A small camera drone lifts on rotors with two loose blades each. Design the blade for the rotors that turn anticlockwise, seen from above.

Datum: the blade's pivot axis is z, the bell's top face is z = 0, the blade points along +x.
- The rotor axis lies at x −5; the opposite blade pivots at x −10.
- Pivot: screw with a shoulder 2.4 mm across and 3.3 mm long, then a head 4.2 mm across and 1.1 mm high. The blade must swing freely, and the head mustn't stand proud.
- Nearest body part: 69 mm from the rotor axis.
- Thrust: about 0.43 N a rotor in hover, 0.75 N at full throttle.
- Speed: 14,800 rpm unloaded at 3.7 V.
- Blades strike walls, furniture and grass.
- 400,000 a year.

Hover power falls as the rotor grows, so I use nearly all the room: the tip lies 62.5 mm from the pivot, 67.5 mm from the rotor axis.

Strikes decide the material. PA6 bends and comes back where a stiffer, brittle plastic would chip, and injection moulding gives the twisted shape in one shot. The pitch falls from about 21° near the root to 6° near the tip, because the outer blade moves faster. The chord is widest, about 15 mm, at a third to a half of the length. The edges are 0.6 mm thick so that the mould fills.

At 14,800 rpm the 0.8 g blade pulls 0.0008 × 0.032 × 1,550² = 61 N. The section just outside the hub has about 7 mm², so it sees 9 MPa.

The hub is 6 mm across and 4.5 mm high. Its bore is 2.55 mm, and the floor under the screw's head is 3.1 mm thick. That leaves 0.2 mm of play on the 3.3 mm shoulder. With the blade lifted against the head, the head lies 0.3 mm below the hub's top. With the blade resting on the bell, the head's top is at 3.3 + 1.1 = 4.4 mm, still 0.1 mm below the hub's. A 4.3 mm hub would leave the head 0.1 mm proud, which the brief forbids, and a 4.4 mm hub would leave nothing for the tolerances of hub and screw.

The part in build123d (millimetres):

```python
"""Blade A."""

import functools
import math
from build123d import *

SIDES = (1, -1)  # upper, lower face of the blade
DRAFT, NO_DRAFT = 1.0, 2.9  # a peg's usual taper in degrees, and the height to which it goes without; the hub and both holes here are straight
BLADE_ROWS = [
    (1.5, 1.9, 2.9, -2.0, 1.6, 1.7),
    (7, 4.4, 4.3, -4.7, 1.2, 1.45),
    (13, 5.6, 5.4, -6.9, 0.7, 1.3),
    (21, 5.6, 5.6, -8.7, 0.6, 1.2),
    (29, 4.9, 5.2, -9.5, 0.9, 1.1),
    (40, 4.0, 4.5, -9.1, 1.6, 1.0),
    (50, 2.8, 4.4, -7.9, 2.6, 0.9),
    (57, 1.8, 4.5, -6.2, 3.5, 0.85),
    (60.5, 1.1, 4.6, -4.6, 4.0, 0.8),
    (62.5, 0.5, 4.6, -2.4, 4.3, 0.75),
]
BLADE_EDGE = 0.6  # so that the mould fills
BLADE_CAMBER = 0.04
HUB_D = 6
HUB_H = 4.5  # 0.1 above the screw's head when the blade rests on the bell
BLADE_PLAY = 0.1
SHOULDER_D = 2.4
SHOULDER_L = 3.3
BLADE_HEAD_D = 4.2


def lean(height, degrees=DRAFT):
    return abs(height) * math.tan(math.radians(degrees))


def between(a, b, f):
    return tuple(p + (q - p) * f for p, q in zip(a, b))


def rod(start, end, d, d_end=None):
    way = Vector(end) - Vector(start)
    plane = Plane(origin=start, z_dir=way)
    if d_end is None or abs(d_end - d) < 1e-6:
        return Solid.make_cylinder(d / 2, way.length, plane)
    return Solid.make_cone(d / 2, d_end / 2, way.length, plane)


def peg(at, tip, root, d, taper=DRAFT):
    """An upright boss or core pin, d across at its tip; if it is long, it thickens toward its root."""
    return rod((*at, tip), (*at, root), d, d + 2 * lean(root - tip, taper) * (abs(root - tip) > NO_DRAFT))


def faired(rows, stations):
    """Rows at the given stations, on curves that pass through the named rows and never overshoot them."""
    rates = [[(v - u) / (b[0] - a[0]) for u, v in zip(a, b)] for a, b in zip(rows, rows[1:])]
    slopes = [rates[0], *([2 * p * q / (p + q) if p * q > 0 else 0 for p, q in zip(a, b)] for a, b in zip(rates, rates[1:])), rates[-1]]
    out = []
    for s in stations:
        k = max([0, *(i for i, row in enumerate(rows[:-1]) if row[0] <= s)])
        h = rows[k + 1][0] - rows[k][0]
        t = (s - rows[k][0]) / h
        out.append([(1 + 2 * t) * (1 - t) ** 2 * a + t * (1 - t) ** 2 * h * p + t * t * (3 - 2 * t) * b + t * t * (t - 1) * h * q for a, b, p, q in zip(rows[k], rows[k + 1], slopes[k], slopes[k + 1])])
    return out


def blade_line(row, f, lift=0.0, camber=BLADE_CAMBER):
    """A point on the blade's camber line, f of the way from the leading edge, or so far above it."""
    r, lead_y, lead_z, trail_y, trail_z, _ = row
    y, z = between((lead_y, lead_z), (trail_y, trail_z), f)
    return Vector(r, y, z + 4 * camber * (lead_y - trail_y) * f * (1 - f) + lift)


def blade_rows():
    root, tip = BLADE_ROWS[0][0], BLADE_ROWS[-1][0]
    return faired(BLADE_ROWS, [root + (tip - root) * math.sin(k / 17 * math.pi / 2) ** 1.15 for k in (*range(15), 17)])


@functools.cache
def anticlockwise_blade():
    """Along x from its pivot; it leads with its +y edge."""
    shape = [(0, 0), (0.12, 0.6), (0.35, 1), (0.68, 0.6), (1, 0)]  # along the chord: how much of the full thickness
    wires = []
    for row in blade_rows():
        faces = [[blade_line(row, f, s * (BLADE_EDGE + (row[5] - BLADE_EDGE) * full) / 2) for f, full in shape] for s in SIDES]
        curves = [Edge.make_spline(points, parameters=[f for f, _ in shape]) for points in faces]
        wires.append(Wire([curves[0], Edge.make_line(faces[0][-1], faces[1][-1]), curves[1].reversed(), Edge.make_line(faces[1][0], faces[0][0])]))
    with BuildPart() as blade:
        add(Solid.make_loft(wires))
        with BuildSketch(Plane.XZ):
            r = HUB_D / 2
            Polygon((0, 0), (r, 0), (r, HUB_H - 0.2), (r - 0.2, HUB_H), (0, HUB_H), align=None)
        revolve(axis=Axis.Z)
        add(peg((0, 0), -0.1, HUB_H, SHOULDER_D + 0.15, 0) + peg((0, 0), SHOULDER_L - 2 * BLADE_PLAY, HUB_H + 2, BLADE_HEAD_D + 0.25, 0), mode=Mode.SUBTRACT)
    return blade.part


result = anticlockwise_blade()
```
